A hydraulic power pack stands on a shelf at the back of a concrete hopper. Two brackets hold the shelf up, 500 mm apart. Design the bracket.

The shelf is a 10 mm plate that reaches 400 mm out from the wall, and is welded to the wall and to both brackets. Take the corner between the wall and the shelf's underside as datum. The wall is 8 mm steel. It is vertical and flat for 46 mm below the datum; there it bends, and falls away from the bracket at about 41° to the vertical. Pack, oil and shelf weigh about 185 kg, with their middle 200 mm from the wall, and the hopper is vibrated while it empties. Allow double the weight for that. The area gets splashed. 40 a year.

The flat strip of wall is what limits this bracket. I give it a foot 45 mm high, which ends just above the bend, so its weld lies wholly on flat steel.

Each bracket bears half of 185 kg, 0.9 kN. At 200 mm that is 0.18 kN m, doubled to 0.36 for vibration. The foot alone, 10 mm thick and 45 mm high, has a modulus of 10 × 45² / 6 = 3,375 mm³, so it sees 107 MPa. S235 stands that, and the shelf welded on top relieves it.

The upper edge runs 380 mm out, 20 mm short of the shelf's edge. Below, the plate deepens to 110 mm at 40 mm from the wall, then tapers to 15 mm at the tip, where there is little left to carry. It is one laser-cut outline with no folds, painted after welding.

CAD program (FreeCAD, mm):

```python
"""Shelf bracket, drawn lying flat: the origin is the corner between wall and shelf, x runs out from the wall, y up, and z through the plate."""

import FreeCAD as App
import Part
from FreeCAD import Vector

RIB_T = 10
SHELF = (640, 400, 10)

t = RIB_T
outline = [(0, 0), (SHELF[1] - 20, 0), (SHELF[1] - 20, -15), (40, -110), (0, -45)]

sketch = Part.Face(Part.makePolygon([Vector(x, y, 0) for x, y in [*outline, outline[0]]]))
part = sketch.extrude(Vector(0, 0, t))

result = part
Part.show(result)
```
